- A block with charging contacts slides out through the tail of an outdoor robot. This part lines the port and holds the seal that wipes the block.
- Datum: the block's centre line, level and square to the robot's width.
- Block: 82 x 26, corners R6, 95 long, stroke 80 at 15 mm/s. Drawn in, its full section ends 15 mm inside the tail's outer face.
- Tail: 3 mm formed plastic leaning 2° off upright; port about 93 x 35 at its inner face; M4 inserts at ±57 on the centre line.
- The port's place may be off by some tenths of a millimetre.
- Seal: bought foam strip, 8 wide and 1.5 thick, to be squeezed to 1.
- Load: wiping friction only.
- Rain jets and sun; 100 a year.

The seal must follow the block, while the flange must follow a wall that leans 2° and is not quite in place. One piece can do both if it floats before it is fixed. The screw holes are therefore 5.5 mm for M4, which lets it centre itself on the block by 0.75 mm each way before it is tightened on sealant.

The sleeve's bore is 84 x 28, which leaves the 1 mm gap that the strip needs all round. With 1.5 mm walls it measures 87 x 31 outside and passes the port with 2 to 3 mm to spare. It reaches about 25 mm inward, so the 8 mm strip sits at the inner end, away from direct jets.

The flange is 128 x 44 x 3 with rounded corners and covers port and inserts. A hundred a year of a part this small does not earn a mould, so it is sintered in black PA12, lying on its flange.

CAD program (build123d, mm):

```python
"""Slide bezel. Lines the port in the tail. It centres itself on the block (the carrier, below), and is then screwed down.

The origin is the robot's: the block's centre line runs along y at x = 0, z = 366. +y points out of the tail, and z up.
"""

import math
from build123d import *

SLIDE_Z = 366
CLEAR = {3: 3.4, 4: 4.5, 5: 5.5, 6: 6.6, 8: 9}
FOAM_GAP = 1
TOP = (Align.CENTER, Align.CENTER, Align.MAX)


def tan(degrees):
    return math.tan(math.radians(degrees))


def at(points, z=0, turn=Rot(0, 0, 0)):
    return [Pos(x, y, z) * turn for x, y in points]


def lift(z):
    return Pos(0, 0, z)


def each(frames, *places):
    return [frame * place for frame in frames for place in places]


def outline(corners, radius=0, plane=Plane.XY):
    with BuildSketch(plane, mode=Mode.PRIVATE) as sketch:
        turning = sum(a[0] * b[1] - b[0] * a[1] for a, b in zip(corners, [*corners[1:], corners[0]]))
        Polygon(*(corners if turning > 0 else corners[::-1]), align=None)
        if radius:
            fillet(sketch.vertices(), radius)
    return sketch.sketch


def oblong(x0, x1, y0, y1):
    return [(x0, y0), (x1, y0), (x1, y1), (x0, y1)]


def slab(corners, z0, z1, radius=0, plane=Plane.XY, mode=Mode.ADD):
    extrude(outline(corners, radius, plane.offset(z0)), amount=z1 - z0, dir=plane.z_dir, mode=mode)


def drill(places, d, depth):
    with Locations(*places):
        Cylinder(d / 2, depth, align=TOP, mode=Mode.SUBTRACT)


SHELL_Z = 319
SHELL_DRAFT = 2
TAIL_Y = 346
TAIL = Plane(origin=(0, TAIL_Y, SHELL_Z), x_dir=(-1, 0, 0), z_dir=(0, 1, tan(SHELL_DRAFT)))
BEZEL = TAIL.location * Pos(0, SLIDE_Z - SHELL_Z)
BEZEL_SCREWS = each([BEZEL], *at([(-57, 0), (57, 0)]))
GUIDE_Y = 189
CARRIER_Z, CARRIER_T, CARRIER_SECTION = 45, 95, (41, 13, 6)  # half width, half height, corner; it is longer than the stroke, and never leaves its seal
CARRIER_FACE = CARRIER_Z + CARRIER_T
BEZEL_WALL = 1.5
BEZEL_FLANGE = (64, 22, 3)
BEZEL_Z = CARRIER_FACE - 10
SLIDE = Plane(origin=(0, GUIDE_Y, SLIDE_Z), x_dir=(-1, 0, 0), z_dir=(0, 1, 0)).location


def carrier_section(grow, z0, z1, plane=Plane.XY, mode=Mode.ADD):
    x, y, corner = (size + grow for size in CARRIER_SECTION)
    slab(oblong(-x, x, -y, y), z0, z1, corner, plane, mode)


x, y, t = BEZEL_FLANGE
outer = TAIL_Y - GUIDE_Y
with BuildPart() as bezel:
    slab(oblong(-x, x, -y, y), 0, t, 12, Plane(BEZEL))
    carrier_section(FOAM_GAP + BEZEL_WALL, BEZEL_Z, outer - 0.5, Plane(SLIDE))
    carrier_section(FOAM_GAP, BEZEL_Z, outer + 5, Plane(SLIDE), Mode.SUBTRACT)
    drill(each(BEZEL_SCREWS, lift(t)), CLEAR[5], t)

result = bezel.part
```
